This plate sets the lean of a soldering iron from 10 to 40 degrees, in steps of 7 or less, without moving the soldering point. That point is the datum. A shaft clamp straight above it, 23 mm wide, bears on the plate's front, 17 mm behind the point. Its two M4 screws stand at radii of 132 and 148 mm and reach 5.5 mm in. Its lips guide rims of 128 and 152 mm radius, 2.5 mm deep.

The iron's bracket bears on the back, 23 mm behind the point. It is 25 mm wide, centred on the iron's line, with four M3 threads on a 15 mm square centred at 140.5 mm, and 3 mm dowels at 132 and 148 mm that stand 4 mm proud. Below about 9 degrees of lean the clamp covers the bracket's screws. A 25 N knock can hit the soldering point from the front. Yearly need: 400.

Since the rims are centred on the soldering point, sliding the plate through the clamp changes only the lean. Eight pairs of M4 holes, 5.5 degrees apart and counted from the iron's line, give 5.5 to 44 degrees. The plate runs 5 degrees past the last pair, to back the clamp there.

It is milled from aluminium 6061-T6, 24 mm wide and 6 mm thick, and anodised. The bracket's M3 screws sit in counterbores 3.2 mm deep; a proud head would stop the clamp at the first pair. Two 3 mm holes take the dowels, so the screws needn't locate the bracket.

A 25 N knock twists the plate with 25 × 140 = 3.5 N m. That is about 14 MPa of shear in the plain section, so stiffness matters more than strength: at the largest lean the point gives by about 1 mm.

The part in FreeCAD (millimetres):

```python
"""Arc plate, drawn at 22 degrees of lean.

The origin lies 23 mm behind the soldering point, in the plane of the plate's back; y runs up to the clamp, z toward the front.
"""

import FreeCAD as App
import Part
from FreeCAD import Vector
from math import cos, radians, sin

BREAK = 0.3  # broken edges and small lead-ins
CLEAR = {2: 2.2, 2.5: 2.9, 3: 3.4, 4: 4.5}
COUNTERBORE = {2: 4.2, 3: 6, 4: 7.5}
ARC_R = 140
ARC_W = 24
ARC_T = 6
ARC_CORNER = 2
ROWS = (ARC_R - 8, ARC_R + 8)
STEP, PAIRS = 5.5, 8  # pairs of M4 holes, counted from the iron
LEAN = 4 * STEP  # the clamp stands on the fourth pair
ARC_END = PAIRS * STEP + 5
DOWEL_D = 3
FIX_Z, FIX_PITCH, FIX_SINK = 140.5, 15, 3.2  # four M3 screws into the bracket
SLIDE_W = 25


def polar(r, angle):
    return Vector(r * cos(radians(angle)), r * sin(radians(angle)), 0)


def leaned(x, y):
    """A place across and along the iron, on the arc plate."""
    return App.Rotation(Vector(0, 0, 1), -LEAN).multVec(Vector(x, y, 0))


TILT_HOLES = [polar(r, 90 - LEAN + STEP * k) for r in ROWS for k in range(1, PAIRS + 1)]
FIX_HOLES = [(x * FIX_PITCH / 2, FIX_Z + z * FIX_PITCH / 2) for z in (-1, 1) for x in (-1, 1)]


def bore(d, depth, lead=BREAK):
    """A flat-ended hole down from z = 0, with a lead-in."""
    hole = Part.makeCylinder(d / 2, depth, Vector(0, 0, -depth))
    return hole.fuse(Part.makeCone(d / 2, d / 2 + lead, lead, Vector(0, 0, -lead)))


def arc_blank():
    ring = Part.makeCylinder(ARC_R + ARC_W / 2, ARC_T).cut(Part.makeCylinder(ARC_R - ARC_W / 2, ARC_T))
    corners = [Vector(0, 0, 0), leaned(SLIDE_W / 2, 0), leaned(SLIDE_W / 2, 2 * ARC_R), polar(2 * ARC_R, 90 - LEAN + ARC_END)]
    sector = Part.Face(Part.makePolygon(corners + corners[:1])).extrude(Vector(0, 0, ARC_T))
    blank = ring.common(sector).Solids[0]
    upright = [e for e in blank.Edges if abs(e.Vertexes[0].Z - e.Vertexes[-1].Z) > ARC_T / 2]
    return blank.makeFillet(ARC_CORNER, upright)


plate = arc_blank()
rims = [e for e in plate.Edges if abs(e.CenterOfMass.z - ARC_T / 2) > ARC_T / 2 - 0.01]
plate = plate.makeChamfer(BREAK, rims)

holes = [Part.makeCylinder(4 / 2, ARC_T, p) for p in TILT_HOLES]
for x, y in FIX_HOLES:
    p = leaned(x, y)
    holes.append(Part.makeCylinder(CLEAR[3] / 2, ARC_T, p))
    holes.append(Part.makeCylinder(COUNTERBORE[3] / 2, FIX_SINK, p + Vector(0, 0, ARC_T - FIX_SINK)))
for r in ROWS:
    holes.append(bore(DOWEL_D, ARC_T).translated(leaned(0, r) + Vector(0, 0, ARC_T)))

result = plate.cut(holes)
Part.show(result)
```
